Base of a sample changer that hangs off a gas chromatograph's (GC's) side. Datum: the changer's upright turning axis; z = 0 on the GC's top, x toward the GC; mm.

- GC: M4 holes at (180, −90), (172, 130), (254, 19); side face at x = 132.
- Round tray above: 300 across, 76 centre bore, underside z = 40.5; screws at radius 48.5, at 60°, 180°, 300°. Its 8.4 drain tube passes down at (0, 132.5).
- Two bearings, 32 × 7, lower faces at z = 29 and 49.
- Motor plate below: top z = 33, shaft up at (44.3, 0), screws ±12, ±27 from it.
- Circuit board: top z = 8, screws at x = 35 and 118.5, y = 41 and 127. Socket, 25 × 15, faces out at x = 100, y = 137.5.
- Hose clip: screw at (116, 117).
- Sensor lead from the tray: passes down through the deck at (7.8, 29).
- Flat lid closes the underside.
- Screws into this part: 2.9 × 9.5, thread-forming.
- Load: 100 N down at x = −148, plus 39 N on the axis.
- Condensate above; ethanol wipes.
- 3,000 a year.

The lean decides the mounting. Pivoting on the two nearer feet, the hole at x = 254 must hold (100 × 324 + 39 × 176) / 78 = 503 N.

A 15 × 15 mm channel with 4 mm walls runs out toward it. At its root, 98 mm from the screw, 503 × 98 / 348 mm³ gives about 140 MPa. That rules out plastic and is close to A380's yield of about 160 MPa, so a gusset ties the arm up to the pan, and a proof load is needed.

Die casting forms pan, electronics box, legs and screw bosses together, with 3 mm general walls and draft. The bearing tower is bored afterwards: one 31.98 mm bore takes both bearings, so they line up, and a 29 mm lip below stops the lower one.

A dam 5.5 mm high surrounds the deck's central openings. It keeps condensate out and also centres the tray. Powder coat protects the outside.

The model, in CadQuery:

```python
"""Frame. The GC's top is at z = 4 here, so all heights are 4 more than in the brief."""

from math import cos, radians, sin, sqrt, tan

import cadquery as cq

AXIS = [(0, 0)]
SHUT_OFF = 3


def polar(r, *angles):
    return [(r * cos(radians(a)), r * sin(radians(a))) for a in angles]


DECK, PAN_D, PAN_LOW, FRAME_T, FRAME_DRAFT = 42, 299, 33, 3, 0.8
NEAR, FAR, BOX_X, LEG_X, LEG_LOW, LEDGE_X, LEDGE_Z, EAVE = -109.5, 137.5, 129, 211, 7, 156, 22, 35
BOX_PLAN = [(-15, NEAR), (LEG_X + 6, NEAR), (LEG_X, FAR), (16, FAR), (16, 125), (-15, 125)]
BAY_PLAN = [(120, -31), (201, -104), (270, -111), (270, 134), (185, 134), (110, 59)]
TIP_PLAN = [(205, -103), (235, -110.5), (235, 140), (201, 132)]  # bevels the inner corner of each leg's tip, where the parting steps down
SLOPE_X, SLOPE, WELL_D = 135, 20, 112
MOUNTS, MOUNT_TOP, EYE = [(180, -90), (172, 130)], 31, (254, 19)  # clearance for the GC's three M4 screws
BEAM_Y, BEAM_X, BEAM_T = (20, 35), 241, 4  # the middle arm
SOCKET_X, SOCKET_W, SOCKET_H, VENT_D = 100, 26, 15, 4
VENTS = [(38 + 8 * i, 5 + 7 * row) for row, count in enumerate((10, 6, 6)) for i in range(count)]
CLIP_AT = (116, 117)
PLATE_Z, PLATE_T, PLATE_SCREWS = 2.6, 1, [(-3, -98), (117, -98), (117, 20), (-3, 113), (-44, 0)]
BOARD_Z = 10.4
BOARD_T = 1.6
BOARD_SCREWS = [(x, y) for x in (35, 118.5) for y in (41, 127)]
LEAD_HOLE = polar(30, 75)[0]
DAM_D, DAM_TOP, SHAFT_HOLE = 75.7, 47.5, 9  # keeps water from the deck's openings, and centres the dish
TOWER_D, TOWER_LOW, BEARING_D, BEARING_Z, BEARING_W = 38, 30, 32, (33, 53), 7  # 6804 bearings
SEAT_D, SEAT_LEAD, LIP_D, TOWER_TOP, KEEPERS = BEARING_D - 0.02, 0.8, BEARING_D - 3, BEARING_Z[1] + BEARING_W, polar(19.4, 90, 270)
FLOOR = 47
WALL = 2.5
DRAIN, DISH_SCREWS = (0, 132.5), polar(48.5, 60, 180, 300)
TURN_X = 44.3
MOTOR_Z = 35
MOTOR_PLATE_T = 2
TENSION_SCREWS = [(x, y) for x in (-12, 12) for y in (-27, 27)]
CAST_PILOT_29 = 2.6


def outline(points, inset=0):
    """Moves the sides of an anticlockwise polygon in by inset."""
    sides = [(cq.Vector(*q) - cq.Vector(*p)).normalized() for p, q in zip(points, points[1:] + points[:1])]
    moved = []
    for i, (x, y) in enumerate(points):
        a, b = sides[i - 1], sides[i]
        k = inset / (1 + a.dot(b))
        moved.append((x - k * (a.y + b.y), y + k * (a.x + b.x)))
    return moved


def rect(u0, u1, v0, v1):
    return [(u0, v0), (u1, v0), (u1, v1), (u0, v1)]


def pad(points, start, end, draft=0):
    """A block on a polygon, from start to end on Z; the sides lean in by draft."""
    lean = abs(end - start) * tan(radians(draft))
    low = [cq.Vector(x, y, start) for x, y in points]
    high = [cq.Vector(x, y, end) for x, y in outline(points, lean)]
    rings = [low, high] + [[low[i - 1], low[i], high[i], high[i - 1]] for i in range(len(points))]
    faces = [cq.Face.makeFromWires(cq.Wire.makePolygon(ring, close=True)) for ring in rings]
    return cq.Workplane(obj=cq.Solid.makeSolid(cq.Shell.makeShell(faces)))


def discs(spots, d, start, end, draft, plane="XY"):
    """Round pads from start to end along the plane's normal; the sides lean in by draft."""
    height = abs(end - start)
    cone = cq.Solid.makeCone(
        d / 2, d / 2 - height * tan(radians(draft)), height, cq.Vector(0, 0, 0), cq.Vector(0, 0, end - start)
    )
    return (
        cq.Workplane(plane)
        .workplane(offset=start)
        .pushPoints(spots)
        .eachpoint(lambda loc: cone.moved(loc), True)
    )


def across(points, y0, y1):
    """Extrudes an XZ polygon from y0 to y1."""
    return cq.Workplane("XZ", origin=(0, y1, 0)).polyline(points).close().extrude(y1 - y0)


def slope_z(x):
    return DECK - (x - SLOPE_X) * tan(radians(SLOPE))


def box_plan(z, inset, grown=0):
    """The box's outline at z: box and well inset, their corners rounded by 2, then all grown."""
    a, b, c, d, e, f = outline(BOX_PLAN, inset - grown)
    r, hollow, well = 2 + grown, 2 - grown, WELL_D / 2 - inset + grown
    # centre of the round between the box's side and the well
    x = a[0] - hollow
    y = sqrt((well + hollow) ** 2 - x**2)
    k = well / (well + hollow)
    return (
        cq.Workplane(origin=(0, 0, z))
        .moveTo(a[0] + r, a[1])
        .lineTo(*b)
        .lineTo(*c)
        .lineTo(d[0] + r, d[1])
        .tangentArcPoint((d[0], d[1] - r), relative=False)
        .lineTo(e[0], e[1] + hollow)
        .tangentArcPoint((e[0] - hollow, e[1]), relative=False)
        .lineTo(f[0] + r, f[1])
        .tangentArcPoint((f[0], f[1] - r), relative=False)
        .lineTo(f[0], y)
        .tangentArcPoint((k * x, k * y), relative=False)
        .tangentArcPoint((k * x, -k * y), relative=False)
        .tangentArcPoint((a[0], -y), relative=False)
        .lineTo(a[0], a[1] + r)
        .tangentArcPoint((a[0] + r, a[1]), relative=False)
        .close()
        .val()
    )


def pan(t):
    return discs(AXIS, PAN_D - 2 * t, -1, DECK - t, FRAME_DRAFT).edges(">Z").fillet(1.5)


def frame_form(t):
    """Box and legs: their outside, or the room within walls t thick."""
    trim = (
        pad(outline(BAY_PLAN, -t), -1, DECK + 1, -FRAME_DRAFT)
        .cut(pad(rect(0, LEDGE_X - t, NEAR, FAR), -2, LEDGE_Z - t, FRAME_DRAFT))
        .union(across([(100, slope_z(100) - t), (280, slope_z(280) - t), (280, 60)], -160, 160))
    )
    for y, out in ((NEAR, -1), (FAR, 1)):
        trim = trim.union(
            cq.Workplane("YZ", origin=(-20, 0, 0))
            .polyline([(y + out * 2.5, EAVE - 2 - t), (y - out * 8.5, DECK + 2 - t), (y + out * 2.5, DECK + 2)])
            .close()
            .extrude(LEG_X)
        )
    trim = trim.cut(pan(t))

    low, top = (-1 if t else 0), DECK - t
    grown = (top - low) * tan(radians(-FRAME_DRAFT if t else FRAME_DRAFT))
    box = cq.Solid.makeLoft([box_plan(low, 0.8 * t), box_plan(top, 0.8 * t, grown)], True)
    return cq.Workplane(obj=box).cut(trim)


def beam_form(t):
    """The middle arm, or the channel under it."""
    return (
        pad(rect(LEDGE_X - 5, BEAM_X - t, BEAM_Y[0] + t, BEAM_Y[1] - t), LEG_LOW - t, LEDGE_Z - t, 1.5)
        .edges(">Z")
        .edges(">X")
        .chamfer(5 - t / 2)
        .edges()
        .filter(
            lambda e: e.Center().z > LEDGE_Z - t - 3
            and e.Center().x > LEDGE_X
            and abs(e.Center().y - sum(BEAM_Y) / 2) > 1
        )
        .fillet(1)
    )


under = DECK - FRAME_T

# room within the box and legs
slot_d = 10.4 + 2 * (DECK + 1) * tan(radians(FRAME_DRAFT))
room = (
    frame_form(FRAME_T)
    .cut(discs(MOUNTS[:1], 10.4, -1, DECK, -FRAME_DRAFT))
    .cut(
        cq.Workplane(origin=(MOUNTS[1][0], MOUNTS[1][1] + 4, DECK))
        .slot2D(8 + slot_d, slot_d, 90)
        .extrude(-(DECK + 1), taper=FRAME_DRAFT)
    )
    .cut(pad(rect(BOX_X - 2.4, BOX_X, NEAR, FAR), 0, DECK, -FRAME_DRAFT))
    .cut(pad(rect(BOX_X - 1, BOX_X + 3, 64, 70), LEDGE_Z - FRAME_T, DECK, -FRAME_DRAFT))  # blunts the wedge between box and pan
)
for y in (BEAM_Y[0], BEAM_Y[1] - BEAM_T):
    room = room.cut(pad(rect(BOX_X - 1, LEDGE_X, y, y + BEAM_T), LEG_LOW, DECK, -FRAME_DRAFT))  # the middle arm's walls run on to the box
room = room.cut(pad(rect(MOUNTS[1][0], 183, 129, FAR), -1, DECK))  # fills the wedge beside the rear boss

# pan
frame = (
    pan(0)
    .cut(cq.Workplane(origin=(0, 0, -2)).box(PAN_D + 2, PAN_D + 2, PAN_LOW + 2, centered=(True, True, False)))
    .cut(pan(FRAME_T))
)
rib = pad(rect(50, PAN_D / 2 - 2, -1, 1), under + 1, PAN_LOW + 1, 1)
for angle in range(120, 270, 30):
    frame = frame.union(rib.rotate((0, 0, 0), (0, 0, 1), angle))  # ribs

# box, legs and middle arm
frame = (
    frame.union(frame_form(0))
    .cut(pad(TIP_PLAN, LEG_LOW, DECK, -SHUT_OFF))
    .union(pad(rect(-16.5, -13, 123, 140), under + 1, 0, FRAME_DRAFT))  # fin beside the drain
    .union(discs(MOUNTS, 12, LEG_LOW, MOUNT_TOP, FRAME_DRAFT))
    .union(beam_form(0))
    .cut(room)
    .cut(across([(BOX_X, -1), (BOX_X + 0.2, LEG_LOW), (280, LEG_LOW), (280, -1)], -160, 160))
    .cut(beam_form(BEAM_T))
)
gusset = (
    pad(rect(143, 212, 30.5, 33.8), LEDGE_Z - 1, DECK, 1.5)
    .intersect(across([(145, DECK - 1), (210, LEDGE_Z), (210, 0), (145, 0)], 25, 40))
    .cut(pan(1))
)
frame = frame.union(gusset)
for x, height in ((BEAM_X - 2, FRAME_T), (BEAM_X - 3, -1.5)):
    frame = frame.union(
        cq.Workplane(origin=((x + 260) / 2, sum(BEAM_Y) / 2, LEG_LOW))
        .rect(260 - x - 2, BEAM_Y[1] - BEAM_Y[0] - 2)
        .offset2D(1)
        .extrude(height, taper=1.5)
    )
frame = (
    frame.union(across([(BEAM_X - 2, 9), (259, 9), (259, 10.5), (BEAM_X - 2, 14)], 31, 33.5))
    .union(discs([EYE], 15, LEG_LOW, LEG_LOW + FRAME_T, 1.5))
    .union(pad(rect(189, 191.5, 131.5, 136), LEG_LOW, 20, FRAME_DRAFT))
    .union(discs([*MOUNTS, EYE], 10, LEG_LOW + 0.5, LEG_LOW - 3, 2))  # feet on the GC
    .cut(discs([EYE], 5, LEG_LOW + FRAME_T, 0, -3))
    .cut(discs(MOUNTS, 4.8, MOUNT_TOP - 3, 0, -2))
    .cut(discs(MOUNTS, 8.2, MOUNT_TOP - 3, DECK, -3))
)

# rear openings, wider towards the outside
socket = (
    cq.Workplane("XZ", origin=(SOCKET_X, FAR + 1, BOARD_Z + BOARD_T - 0.3 + (SOCKET_H + 0.3) / 2))
    .rect(SOCKET_W - 1.6, SOCKET_H + 0.3 - 1.6)
    .offset2D(0.8 + 5.5 * tan(radians(1)))
    .extrude(5.5, taper=1)
)
frame = frame.cut(socket).cut(discs(VENTS, VENT_D, 4.5 - FAR, -FAR - 1, -1, "XZ"))

# dam, bearing tower, bosses and openings of the deck
shaft_bay = (  # runs out from the axis round the turn motor's shaft
    cq.Workplane(origin=(TURN_X / 2, 0, DECK))
    .slot2D(TURN_X + SHAFT_HOLE + 4.4, SHAFT_HOLE + 4.4)
    .extrude(DAM_TOP - DECK, taper=1)
)
frame = (
    frame.union(discs(AXIS, DAM_D, DECK, DAM_TOP, 1))
    .union(shaft_bay)
    .cut(discs(AXIS, DAM_D - 4.4, DECK, DAM_TOP, -2))
    .union(discs(AXIS, TOWER_D, DECK, TOWER_TOP, 0.5))
    .union(discs(KEEPERS, 6.2, DECK, TOWER_TOP, 0.5))
    .union(discs(AXIS, TOWER_D, under, TOWER_LOW, 1.5))
)
for spots, z in ((PLATE_SCREWS, PLATE_Z + PLATE_T), (BOARD_SCREWS, BOARD_Z + BOARD_T)):
    frame = frame.union(discs(spots, 5.8, z, under, -0.5)).cut(discs(spots, CAST_PILOT_29, z, z + 9.5, 0.5))
frame = frame.union(discs(DISH_SCREWS, 6.2, DECK, FLOOR - WALL, 2))
for spots, z in ((DISH_SCREWS, FLOOR - WALL), ([CLIP_AT], DECK)):
    frame = frame.union(discs(spots, 6.2, under, z - 9.5, 1.5)).cut(discs(spots, CAST_PILOT_29, z, z - 7.8, 0.5))
frame = (
    frame.cut(discs(KEEPERS, CAST_PILOT_29, TOWER_TOP, TOWER_TOP - 10, 0.5))
    .cut(discs([(TURN_X, 0), LEAD_HOLE], SHAFT_HOLE, under, DAM_TOP, -2))
    .cut(discs([DRAIN], 9.5, under, DAM_TOP, -2))
)
spots = [(TURN_X + x, y) for x, y in TENSION_SCREWS]
frame = (
    frame.union(discs(spots, 6.2, under, MOTOR_Z + MOTOR_PLATE_T, 2))
    .union(discs(spots, 6.2, DECK, DECK + 2, 2))
    .cut(discs(spots, CAST_PILOT_29, MOTOR_Z + MOTOR_PLATE_T, DECK + 2, 0.5))
)

# bearing seats
frame = (
    frame.cut(cq.Workplane(origin=(0, 0, BEARING_Z[0])).circle(SEAT_D / 2).extrude(TOWER_TOP - BEARING_Z[0]))
    .cut(discs(AXIS, SEAT_D, TOWER_TOP - SEAT_LEAD, TOWER_TOP, -30))
    .cut(cq.Workplane(origin=(0, 0, TOWER_LOW)).circle(LIP_D / 2).extrude(TOWER_TOP - TOWER_LOW))
)

result = frame
```
